Design the short link between a universal joint and the platform it carries in an animatronic neck. Datum: the joint's upper hub face, z up, y to the rear.

- Below: hub bore 8 mm, 11 mm deep, with a 3 mm cross hole along y at z = −5.
- Above: the platform's underside must rest at z = 2. It has an 8 mm bore, 12.7 mm deep, and an M5 set screw from the rear at z = 7.5, tightened to 2 N·m.
- Between hub and platform, a rubber cuff of 13.3 mm free bore and 1.6 mm height must be gripped.
- The platform must keep its heading under 1.4 N·m of twist and must not lift off under 100 N.
- It must come off with one key.
- 100 a year, dry indoor use.

One turned piece does it: a 7.97 mm spigot on each side of a collar. The collar is 2 mm high, which sets the platform's height, and 14 mm in diameter, which stretches the cuff by 0.7 mm. The lower spigot is 10 mm long with a 3 mm pin hole, the upper one 11 mm.

The set screw bears on a flat 1 mm deep. At 2 N·m it presses with about 2 kN, and turning the stem would have to lift the screw's point over its edge, about 1.75 mm off centre, which takes 3.5 N·m. The flat is only 6.35 mm high and closed at both ends, so the screw's point also stops the platform from lifting.

Flat and pin hole are cut in one set-up, because the angle between them sets the platform's heading. Stainless 303 turns well, needs no coating, and resists the dent that a set screw would press into aluminium.

The part in CadQuery (millimetres):

```python
"""Stem. z = 0 bears on the upper hub; the flat faces +y."""

import cadquery as cq

LEAD = 0.5  # lead-in of spigots and seats
STEM_D, STEM_L, STEM_PLAY, STEM_PIN_D, STEM_PIN_AT = 8, 10, 0.03, 3, 5
COLLAR_D, COLLAR_H, STEM_UP = 14, 2, 11
FLAT_DEPTH = 1
FLAT_W = 6.35
SET_Z = 5.5


def spigot(length, start=0.0):
    """(radius, z) corners from a shoulder at start along a spigot for the hub's or the platform's bore."""
    r = (STEM_D - STEM_PLAY) / 2
    return [(r, start), (r, start + length - LEAD), (r - LEAD, start + length), (0, start + length)]


def downward(corners):
    return [(r, -z) for r, z in corners[::-1]]


stem = (
    cq.Workplane("XZ")
    .polyline([*downward(spigot(STEM_L)), (COLLAR_D / 2, 0), (COLLAR_D / 2, COLLAR_H), *spigot(STEM_UP, COLLAR_H)])
    .close()
    .revolve(360, (0, 0), (0, 1))
)
flat = cq.Workplane("XY").box(2 * STEM_D, STEM_D, FLAT_W).translate((0, STEM_D - FLAT_DEPTH, COLLAR_H + SET_Z))
pin = cq.Workplane("XZ", origin=(0, 0, -STEM_PIN_AT)).circle(STEM_PIN_D / 2).extrude(STEM_D, both=True)

result = stem.cut(flat).cut(pin)
```
